While our circuit breaker is closed, a steel horn blocks the isolator's linkage. The horn is a 6 mm plate with a 15 mm hole, its tip 56 mm from the pivot, and it swings about 14° on a fixed shaft of 11.95 mm. I need the hub it turns on.

Zero is the right face of the pawl next to it on the shaft. The horn lies from 0.1 to 6.1 mm. To its right sits the pawl's torsion spring, 22 mm inside as fitted, with its coils between 10 and 19 mm; the hub should keep them centred. A partition stands at 27.5 mm. A grip ring on the shaft, from 19.6 to 20.8 mm, keeps the hub from sliding toward it.

If someone forces the linkage with 5 N m, a rod puts about 180 N on the horn's tip and the horn's driving pin adds about 75 N. The horn moves at every operation, 10,000 in all, indoors. One per breaker, 1,200 a year.

The horn's tip is 56 mm out, so a bearing only as long as the 6 mm plate would let it wobble: 0.08 mm of clearance becomes 0.75 mm at the tip. The hub is 19.4 mm long, which cuts that to 0.23 mm.

That length also serves the spring. To the right of the horn the hub is 19 mm across and reaches past the last coil. It leaves 1.5 mm all round inside the spring, enough for the coils to tighten as the pawl swings.

The horn is pressed on a 15.04 mm seat against the step up to 19 mm, which also sets it square. The wall under the seat is 1.5 mm.

The hub is CuSn12 bronze, turned and reamed to 12.03 mm, so it runs directly on the steel shaft. The horn loads one end of the hub, so only the 6 mm under it count: a forced linkage gives 255 / (12 x 6) = 3.5 MPa, which is still little for bronze. The unmasked surfaces get 5 µm of nickel.

The model, in OpenSCAD:

```openscad
// Hold hub. The horn's seat, and a mandrel for the hold spring.
// z runs to the right along the shaft; the pawl's right face, the brief's zero, is at z = -76.5.

$fn = 96;

TIGHT = 0.04;  // goes on to every made shaft that is pressed in
EASE = 0.03;  // goes on to the bore, which runs on the fixed shaft
EDGE = 0.4;  // chamfer on turned ends and bores
HOLD_X = -84.5;
HOLD_T = 8;
HOLD_D = 12;
HORN_SEAT = 15;
HORN_X = HOLD_X + HOLD_T + 0.1;
HORN_T = 6;
HOLD_HUB_END = -57;

// A round piece from its outside [radius, z], rising; lead chamfers the bore.
module lathed(profile, bore, lead) {
    bottom = profile[0][1];
    top = profile[len(profile) - 1][1];
    rotate_extrude()
        polygon(concat(
            [[bore / 2, bottom + lead], [bore / 2 + lead, bottom]],
            profile,
            [[bore / 2 + lead, top], [bore / 2, top - lead]]
        ));
}

r = (HORN_SEAT + TIGHT) / 2;
mandrel = 9.5;
end = HOLD_HUB_END;

lathed(
    [
        [r - 0.4, HORN_X],
        [r, HORN_X + 0.8],
        [r, HORN_X + HORN_T],
        [mandrel, HORN_X + HORN_T],
        [mandrel, end - EDGE],
        [mandrel - EDGE, end]
    ],
    bore = HOLD_D + EASE,
    lead = EDGE
);
```
